Design the seat for the two rear castors of an indoor robot. Datum: floor level under the middle of the chassis, y forward, z up, mm.

- Castors: 66 high, plates 56 square, four M5 from below on a 44 square, swivel axes at (±102, −174). Each may carry 530 N when the loaded robot leans back; the roller trails by 16.
- Chassis rear wall: outer face y −122, M5 screws at x ±35 and ±100, z 84.
- Chassis floor: top face z 32, M6 screws from below at (±169, −159).
- An anti-roll bar lies across the seat's upper face in two bearing blocks at x ±140. Each is held by M4 screws from above at y −154 and −176, and pulls up or down with about 140 N.
- Skirt inside at radius 255.
- Wet floors below. 40 a year.

The castors' height puts the seat's underside at z 66, 34 mm above the chassis floor and beyond the rear wall. A flat shelf screwed to the wall alone would be a cantilever under 530 N. I therefore support it on two sides: a 236 mm wide flange turns up against the wall, and at each end a 42 mm wide leg turns down to the floor and ends in a foot. Each castor then stands in the corner between two held edges.

One piece of 3 mm S235, laser-cut and bent, does all this without welding, and powder coat protects it from wet floors.

Castor, foot and bar screws all arrive from outside with no room for a spanner behind, so their holes are sized for pressed-in nuts: eight M5, two M6 and four M4. The wall flange has plain 5.5 mm holes. Between the castors the sheet is cut back to y −160.

The part in FreeCAD (millimetres):

```python
"""Rear bridge."""

import math
import FreeCAD as App
import Part
from FreeCAD import Vector

CASTOR_X = 102
CASTOR_REAR = -174
CASTOR_H = 66
CASTOR_PITCH = 44
CASTOR_PLATE = 2.5
BAR_Y = -165
BAR_ARM_X = 161
BAR_BEND = 15
BAR_BLOCK_W = 12
BAR_BLOCK_H = 9
BAR_BLOCK_PITCH = 22
FLOOR_Z = 29
FLOOR_T = 3
FLOOR_TOP = FLOOR_Z + FLOOR_T
FRAME_Y = 122
BRIDGE_T, BRIDGE_X, BRIDGE_LEG_Y = 3, 155, 159
CLEAR = {3: 3.4, 4: 4.5, 5: 5.5, 6: 6.6, 8: 9}
WASHER_T = 0.8  # M4
CLINCH = {4: (5.4, 7.9, 2), 5: (6.4, 8.7, 2), 6: (8.7, 11, 4)}  # hole, body, height
UP = Vector(0, 0, 1)
DOWN = Vector(0, 0, -1)
SIDES = (1, -1)  # right, left; or front, rear


def grid(place, x, y):
    return [place + Vector(i * x / 2, j * y / 2, 0) for i in SIDES for j in SIDES]


CASTORS = [(s * CASTOR_X, CASTOR_REAR) for s in SIDES]
BAR_Z = CASTOR_H + BRIDGE_T + BAR_BLOCK_H
BAR_BLOCKS = [Vector(s * (BAR_ARM_X - BAR_BEND - BAR_BLOCK_W / 2), BAR_Y, BAR_Z) for s in SIDES]
BAR_SCREWS = [place + Vector(0, i * BAR_BLOCK_PITCH / 2, BAR_BLOCK_H + WASHER_T) for place in BAR_BLOCKS for i in SIDES]
BRIDGE_SCREWS = [Vector(x, -(FRAME_Y + BRIDGE_T), CASTOR_H + 18) for x in (-100, -35, 35, 100)]
BRIDGE_FOOT_SCREWS = [Vector(s * (BRIDGE_X + 14), -BRIDGE_LEG_Y, FLOOR_Z) for s in SIDES]
CASTOR_SCREWS = [p for x, y in CASTORS for p in grid(Vector(x, y, CASTOR_H - CASTOR_PLATE), CASTOR_PITCH, CASTOR_PITCH)]


def outline(*corners):
    """A polygon; a corner's third number is its radius."""
    points = [Vector(c[0], c[1], 0) for c in corners]
    turns = []
    for i, (p, c) in enumerate(zip(points, corners)):
        if len(c) < 3:
            turns.append((p,))
            continue
        radius = c[2]
        a = (points[i - 1] - p).normalize()
        b = (points[(i + 1) % len(points)] - p).normalize()
        half = a.getAngle(b) / 2
        reach = radius / math.tan(half)
        middle = p + (a + b).normalize() * (radius / math.sin(half) - radius)
        turns.append((p + a * reach, middle, p + b * reach))
    edges = []
    for turn, following in zip(turns, turns[1:] + turns[:1]):
        if len(turn) == 3:
            edges.append(Part.Arc(*turn).toShape())
        edges.append(Part.LineSegment(turn[-1], following[0]).toShape())
    return Part.Face(Part.Wire(edges))


def both_sides(*corners):
    """The outline that has these corners on the right and their mirror images on the left."""
    return outline(*corners, *[(-c[0], *c[1:]) for c in corners[::-1]])


def drill(part, d, places, into, depth=30):
    """Holes that run in from the given places."""
    return part.cut([Part.makeCylinder(d / 2, depth + 1, p - into, into) for p in places])


def flange(sheet, t, edge, toward, width, length, angle=90, corner=3):
    """Bends a leg off a sheet that lies from z = 0 to t on its plane, and gives the solids and the leg's plane, whose y runs out from the bend.
    edge: the middle of the bend's start; toward: the way out of the sheet, in degrees; a positive angle folds up."""
    radius = t
    root = sheet * App.Placement(Vector(edge[0], edge[1], 0), App.Rotation(UP, toward - 90))
    pivot = Vector(0, 0, t + radius if angle > 0 else -radius)
    w = width / 2
    section = Part.Face(Part.makePolygon([
        Vector(-w, 0, 0), Vector(-w, 0, t), Vector(w, 0, t), Vector(w, 0, 0), Vector(-w, 0, 0),
    ]))
    bend = section.revolve(pivot, Vector(math.copysign(1, angle), 0, 0), abs(angle))
    leg = root * App.Placement(Vector(0, 0, 0), App.Rotation(Vector(1, 0, 0), angle), pivot)
    plate = both_sides((w, 0), (w, length, corner) if corner else (w, length)).extrude(Vector(0, 0, t))
    return [bend.transformed(root.toMatrix()), plate.transformed(leg.toMatrix())], leg


def make_rear_bridge():
    t = BRIDGE_T
    sheet = App.Placement(Vector(0, 0, CASTOR_H), App.Rotation(UP, 180))
    root, x, leg = FRAME_Y + 2 * t, BRIDGE_X - 2 * t, 42
    plate = both_sides(
        (124, root), (124, root + 6), (x, root + 6), (x, BRIDGE_LEG_Y + leg / 2 + 4),
        (128, 206, 5), (70, 206, 10), (45, 160, 10),
    ).extrude(Vector(0, 0, t)).transformed(sheet.toMatrix())
    solids, _ = flange(sheet, t, (0, root), -90, 236, 22)
    drop = CASTOR_H - FLOOR_TOP - 3 * t
    for s in SIDES:
        side, down = flange(sheet, t, (s * x, BRIDGE_LEG_Y), 90 - 90 * s, leg, drop, -90, corner=0)
        foot, _ = flange(down, t, (0, drop), 90, leg, 22)
        solids += side + foot
    bridge = plate.multiFuse(solids).removeSplitter()
    bridge = drill(bridge, CLEAR[5], BRIDGE_SCREWS, Vector(0, 1, 0), 6)
    bridge = drill(bridge, CLINCH[6][0], BRIDGE_FOOT_SCREWS, UP, 8)
    bridge = drill(bridge, CLINCH[5][0], CASTOR_SCREWS, UP, 8)
    return drill(bridge, CLINCH[4][0], BAR_SCREWS, DOWN)


result = make_rear_bridge()
Part.show(result)
```
